On its right shoulder the robot wears a round light, and this piece carries it on the curved body. Distances out are from the robot's middle plane; the axis is level, 682 mm above the floor.

The body's outside lies 233 out on the axis, 219 at 86 mm ahead or behind, and 230 to 234 at 86 below or above. The fixing is a steel bracket inside the body, its face 221 out, with four M3 threads on a 54 mm square; the shell has a 12 mm hole in front of each. On your piece sit a light ring, 134 outside and 108 inside, and within it a 104 mm circuit board with a 48 mm hole. Both rest at 239.5. The board is 1.6 thick and has a 3.2 mm hole over each thread, so that the boss's screws hold it too. A cap closes it all: its three hooks pass a 40 mm hole on the axis and catch behind an edge at 237. The lamp's cable uses that hole too. Nobody should see a screw. 200 a year.

The foot has to fit a body that curves mostly one way, while everything on top is round and flat. I print it in PA12 powder, then smooth and paint it white.

The floor is 2.5 mm thick, from 237 to 239.5, which gives the board and ring their seat and the hooks their edge. The 40 mm hole in it has a small chamfer to lead the hooks in.

From there a wall 2.5 to 2.7 mm thick flares from a radius of 77 and runs down to the body, which it meets at a radius of about 83 ahead and behind and 78 above and below. It is trimmed to the body's curve with 0.5 mm left free, so the boss never rocks on the shell or scratches its paint.

The load goes another way: four legs, 8 mm thick, pass through the shell's 12 mm holes and stand on the steel bracket. Their 3.4 mm bores take long M3 screws, whose heads vanish under the cap.

The rim stands 2 mm above the seat, with a 7 mm outer radius, and centres the light ring with 0.3 mm of play.

The part in FreeCAD (millimetres):

```python
"""Right shoulder boss. In the finished part Z is the distance out from the robot's middle plane, along the light's axis; Y points up and X to the robot's front."""

import math
import FreeCAD as App
import Part
from FreeCAD import Vector

ROWS = [(80, 279, 279, 279), (150, 278, 278, 278), (215, 274, 276, 274), (330, 255, 273, 258), (420, 236, 270, 244), (500, 228, 267, 238), (600, 230, 262, 238),
        (700, 234, 252, 241), (780, 233, 231, 238), (850, 213, 188, 216), (900, 166, 141, 172), (935, 101, 85, 106), (953, 0, 0, 0)]
WALL = 3
SHOULDER_Z = 682
SHOULDER_SEAT = 221
BOSS_BACK = 237
BOSS_FLOOR = 239.5
BOSS_TOP = 241.5
BOSS_FOOT_R = 86
BOSS_R = 75
LIGHT_R = 67
HOOK_R = 20
BOSS_LEGS, LEG_D = [(x, y) for x in (-27, 27) for y in (-27, 27)], 8
CLEAR = {3: 3.4, 4: 4.5, 5: 5.5, 6: 6.6}
SHOULDER = App.Placement(Vector(0, 0, SHOULDER_Z), App.Rotation(Vector(0, 1, 0), Vector(0, 0, 1), Vector(1, 0, 0), "XYZ"))


def bosses(places, d, z0, z1):
    return [Part.makeCylinder(d / 2, z1 - z0, Vector(x, y, z0)) for x, y in places]


def meridians():
    """The side, front and back outlines, on one parameter from below the hem to the crown."""
    run = [0]
    for a, b in zip(ROWS, ROWS[1:]):
        run.append(run[-1] + math.hypot(b[0] - a[0], b[1] - a[1]))
    knots = [s / run[-1] for s in run]
    curves = []
    for k in (1, 2, 3):
        points = [Vector(r[k], r[0], 0) for r in ROWS]
        slopes = [Vector(0, run[-1], 0)] + [Vector() for r in ROWS[1:-1]] + [Vector(-run[-1] * ROWS[-2][k] / ROWS[-2][1], 0, 0)]
        # Settle the inner slopes until the curvature runs on smoothly through every row
        for _ in range(80):
            for i in range(1, len(points) - 1):
                h, g = knots[i] - knots[i - 1], knots[i + 1] - knots[i]
                pull = (points[i] - points[i - 1]) * (3 * g / h) + (points[i + 1] - points[i]) * (3 * h / g)
                slopes[i] = (pull - slopes[i - 1] * g - slopes[i + 1] * h) * (1 / (2 * (h + g)))
        curves.append((knots, points, slopes))
    return curves


MERIDIANS = meridians()


def meridian_point(curve, t):
    """The point of a cubic outline at t: x is the radius, y the height."""
    knots, points, slopes = curve
    i = 0
    while i < len(knots) - 2 and t > knots[i + 1]:
        i += 1
    h = knots[i + 1] - knots[i]
    s = (t - knots[i]) / h
    return (points[i] * ((1 + 2 * s) * (1 - s) ** 2) + points[i + 1] * (s * s * (3 - 2 * s))
            + slopes[i] * (h * s * (1 - s) ** 2) - slopes[i + 1] * (h * s * s * (1 - s)))


def skin_point(t, turn):
    side, front, back = (meridian_point(m, t) for m in MERIDIANS)
    s = math.sin(turn)
    return Vector(side.x * math.cos(turn), s * (front.x + back.x) / 2 + s * s * (back.x - front.x) / 2, side.y)


def skin_normal(t, turn, e=1e-4):
    return (skin_point(t, turn + e) - skin_point(t, turn - e)).cross(skin_point(t + e, turn) - skin_point(t - e, turn)).normalize()


def skin(inset=0, sections=30, points=24):
    """The whole body as a solid, smaller all round by the inset, or larger if that is negative."""
    wires = []
    for i in range(sections):
        t = 0.988 * i / (sections - 1)
        ring = [skin_point(t, a) - skin_normal(t, a) * inset for a in (k * math.tau / points for k in range(points))]
        if i in (0, sections - 1):
            ring = [Vector(p.x, p.y, ring[0].z) for p in ring]
        curve = Part.BSplineCurve()
        curve.interpolate(Points=ring, PeriodicFlag=True, Parameters=[float(k) for k in range(points + 1)])
        # The seam lies on the side away from the boss
        curve.setOrigin(points // 2 + 1)
        wires.append(Part.Wire([curve.toShape()]))
    return Part.makeLoft(wires, True, False, False, 8)


def make_shoulder_boss():
    foot = SHOULDER_SEAT - 10

    # Rounded outer rim
    rim_r = 7
    corner = Vector(BOSS_R, 0, BOSS_TOP)
    u = (Vector(BOSS_FOOT_R, 0, foot) - corner).normalize()
    v = Vector(-1, 0, 0)
    half = u.getAngle(v) / 2
    rim_start = corner + u * (rim_r / math.tan(half))
    rim_mid = corner + (u + v).normalize() * (rim_r / math.sin(half) - rim_r)
    rim_end = corner + v * (rim_r / math.tan(half))
    rim = Part.Arc(rim_start, rim_mid, rim_end).toShape()

    profile = [(LIGHT_R + 0.3, BOSS_TOP), (LIGHT_R + 0.3, BOSS_FLOOR), (HOOK_R + 0.6, BOSS_FLOOR), (HOOK_R, BOSS_FLOOR - 0.6),
               (HOOK_R, BOSS_BACK), (BOSS_R - 1, BOSS_BACK), (BOSS_FOOT_R - WALL, foot), (BOSS_FOOT_R, foot)]
    lines = Part.makePolygon([rim_end] + [Vector(x, 0, z) for x, z in profile] + [rim_start])
    boss = Part.Face(Part.Wire(lines.Edges + [rim])).revolve(Vector(0, 0, 0), Vector(0, 0, 1), 360)

    boss = boss.cut(skin(-0.5).transformed(SHOULDER.inverse().toMatrix()))
    boss = boss.fuse(bosses(BOSS_LEGS, LEG_D, SHOULDER_SEAT, BOSS_BACK)).removeSplitter()
    return boss.cut(bosses(BOSS_LEGS, CLEAR[3], foot, BOSS_TOP))


left = make_shoulder_boss()
result = left.mirror(Vector(0, 0, 0), Vector(1, 0, 0))
Part.show(result)
```
